A pressing wheel hangs from an upright air cylinder, and a bracket must hold that cylinder in front of a machine's main plate. Datum is the centre of the cylinder's lower end. The body is 28 mm wide, 54 mm deep and 186 mm high; its left side has M4 threads 21 mm before and behind the centre, at heights 6 and 116 mm. The plate's front face lies 37 mm behind the centre. Its two M5 clearance holes are 19 mm left of the centre, at heights 20 and 102 mm, with screws coming from behind. The wheel takes 100 N upward, or 100 N sideways at 212 mm below the datum. Indoors; 30 a year.

One flat piece standing on edge can reach both faces, so the bracket is a plain 6061 block, 10 x 64 x 138 mm, beside the cylinder.

It runs from the plate to the cylinder's front, 37 + 27 = 64 mm. In height it goes 14 mm past the upper and lower cylinder screws. Four clearance holes take M4 screws into the cylinder, and two M5 threads in the back edge meet the plate's holes.

The sideways load is the hard one. Its couple on the back screws is 100 x 273 / 82 = 333 N each. It also tries to roll the 10 mm edge over: 100 x 37 / 5 = 740 N, shared by two screws. M5 screws carry both. The bracket itself sees only about 6 MPa from the twist, so the thickness follows from the edge threads, which keep 2.5 mm of metal on each side.

It is milled from one block, and a jig guides the drill for the edge holes.

CAD program (FreeCAD, mm):

```python
"""Press bracket."""

import FreeCAD as App
import Part
from FreeCAD import Vector

RIGHT = Vector(1, 0, 0)
FRONT = Vector(0, -1, 0)
PITCH = {3: 0.5, 4: 0.7, 5: 0.8, 6: 1, 8: 1.25, 10: 1.5, 12: 1.75}
CLEARANCE = {3: 3.4, 4: 4.5, 5: 5.5, 6: 6.6, 8: 9}


class Screws:
    """One screwed joint. mouths: where the screws enter the tapped piece; grip: from there back to under the head."""

    def __init__(self, m, length, way, grip, mouths):
        self.m = m
        self.length = length
        self.way = way
        self.grip = grip
        self.mouths = mouths


PLATE_T = 10
TAPE_Y = -37

ROLLER_SIZE = (28, 54, 186)
ROLLER_SCREWS = Screws(4, 16, RIGHT, PLATE_T, [Vector(-ROLLER_SIZE[0] / 2, y, z) for y in (-21, 21) for z in (6, 116)])
BRACKET_UNDER = 8
PRESS_BRACKET_H = 138
BRACKET_SCREWS = Screws(5, 20, FRONT, PLATE_T, [Vector(-ROLLER_SIZE[0] / 2 - PLATE_T / 2, -TAPE_Y, z) for z in (20, 102)])


def hole(shape, d, depth, at, way):
    return shape.cut(Part.makeCylinder(d / 2, depth, at, way))


def pass_holes(shape, screws):
    """Clearance holes."""
    for mouth in screws.mouths:
        under_head = mouth - screws.way * screws.grip
        shape = hole(shape, CLEARANCE[screws.m], screws.grip, under_head, screws.way)
    return shape


def tapped(shape, m, length, at, way):
    """A blind hole for that length of screw: tapped two pitches further, and drilled two more."""
    shape = hole(shape, m, length + 2 * PITCH[m], at, way)
    return hole(shape, round(m - PITCH[m], 1), length + 4 * PITCH[m], at, way)


def tap_holes(shape, screws):
    for mouth in screws.mouths:
        shape = tapped(shape, screws.m, screws.length - screws.grip, mouth, screws.way)
    return shape


height = PRESS_BRACKET_H

bracket = Part.makeBox(
    PLATE_T,
    ROLLER_SIZE[1] / 2 - TAPE_Y,
    height,
    Vector(-ROLLER_SIZE[0] / 2 - PLATE_T, -ROLLER_SIZE[1] / 2, -BRACKET_UNDER),
)
bracket = pass_holes(bracket, ROLLER_SCREWS)
bracket = tap_holes(bracket, BRACKET_SCREWS)

result = bracket
Part.show(result)
```
